One trailing arm on each side of our tracked robot carries a rocking pair of wheels. The arm is two equal plates, one each side of the track's middle. Please design the plate.

Datum is the arm's pivot; x rearward, z up.
- (0, 0): pivot tube, 22 mm outside, joined rigidly to both plates.
- (81, −60): 10 mm pin of the spring damper.
- (121, −115): 10 mm pin of the wheel pair.
- Wheel hubs sit 62 mm either side of that last pin and rock by up to 14° against the arm. They are 27 mm thick where your plate passes.
- Across the robot: damper and wheel pair fill 16.5 mm each way from the middle; fixed plates begin at 24 mm.

With the water jet firing sideways, an arm takes about 1.2 kN upward and 640 N sideways at the wheel pair. Wet, gritty surroundings. 400 plates a year.

The side load settles this plate. The gap from 16.5 to 24 mm is 7.5 mm, so I use 6 mm plate and keep 1.5 mm to the fixed plates. It can hardly be made thicker, so the strength has to come from the steel. Each plate takes half the side load, 320 N. At the edge of the pivot tube that has a lever of 156 mm on a leg 33 mm wide, and I estimate about 250 MPa in bending, still to be tested. S235 would yield there, so it is S355.

The outline is laser cut. It runs about 30 mm wide from the pivot to the damper pin, then turns down to the wheel pin. The lower leg is widened on its upper rear side, toward (116, −94), away from the hub that swings up under the arm. The damper pin gets a 36 mm round eye.

The pivot hole is 22.2 mm, for welding round the tube. Both pin holes are 10.1 mm and are drilled through the welded pair, so they line up. One slot, 11 mm wide, lightens the lower leg. The upper leg stays solid: a 13 mm slot would leave 19 mm of it, 134 mm from the wheel pin, and the side load would give about 380 MPa there, where S355 yields at 355 MPa.

The part in CadQuery (millimetres):

```python
"""Bogie arm plate. The pivot is at the origin; x runs rearward, y up (the brief's z), and the thickness lies along z."""

from math import acos, atan2, cos, degrees, dist, radians, sin
import cadquery as cq

BAND = 12
TREAD = 8
WHEEL_D = 84
WHEEL_Z = TREAD + BAND + WHEEL_D / 2
PLATE_T = 6
PIVOT_Z = 177
ARM_KNEE, ARM_EYE, ARM_END = (67, -56, 14), (81, -60), (121, WHEEL_Z - PIVOT_Z)
ARM_R = 17
BOSS_D = 22
PIN_HOLE = 10.1


def polar(r, angle, about=(0, 0)):
    return about[0] + r * cos(radians(angle)), about[1] + r * sin(radians(angle))


def wraps(circles):
    """For a band laid anticlockwise round circles (x, y, r): the angle at which it meets each, and its wrap."""
    normals = [degrees(atan2(b[1] - a[1], b[0] - a[0]) - acos(max(-1, min(1, (a[2] - b[2]) / dist(a[:2], b[:2])))))
               for a, b in zip(circles, circles[1:] + circles[:1])]
    return [(normals[k - 1], (normals[k] - normals[k - 1]) % 360) for k in range(len(circles))]


def band_round(*circles):
    """The outline of such a band."""
    outline = cq.Workplane("XY")
    for k, ((x, y, r), (start, wrap)) in enumerate(zip(circles, wraps(circles))):
        first, middle, last = (polar(r, start + wrap * f, (x, y)) for f in (0, 0.5, 1))
        outline = outline.lineTo(*first) if k else outline.moveTo(*first)
        outline = outline.threePointArc(middle, last)
    return outline.close()


def upper_arm():
    """From the pivot to the damper's eye; solid, as the side load bends it most."""
    eye = cq.Workplane("XY").center(*ARM_EYE).circle(ARM_R + 1).extrude(PLATE_T)
    return band_round((0, 0, ARM_R), ARM_KNEE).extrude(PLATE_T).union(eye)


plate = (
    band_round((66, -60, ARM_R - 1), (*ARM_END, ARM_R)).extrude(PLATE_T)
    .union(band_round((*ARM_EYE, 15), (*ARM_END, ARM_R - 1), (116, -94, 13)).extrude(PLATE_T))
    .union(upper_arm())
    .cut(band_round((94, -84, 11 / 2), (104, -93, 11 / 2)).extrude(PLATE_T))
)
plate = plate.faces(">Z").workplane(origin=(0, 0, PLATE_T)).hole(BOSS_D + 0.2)
plate = plate.faces(">Z").workplane(origin=(0, 0, PLATE_T)).pushPoints([ARM_EYE, ARM_END]).hole(PIN_HOLE)

result = plate
```
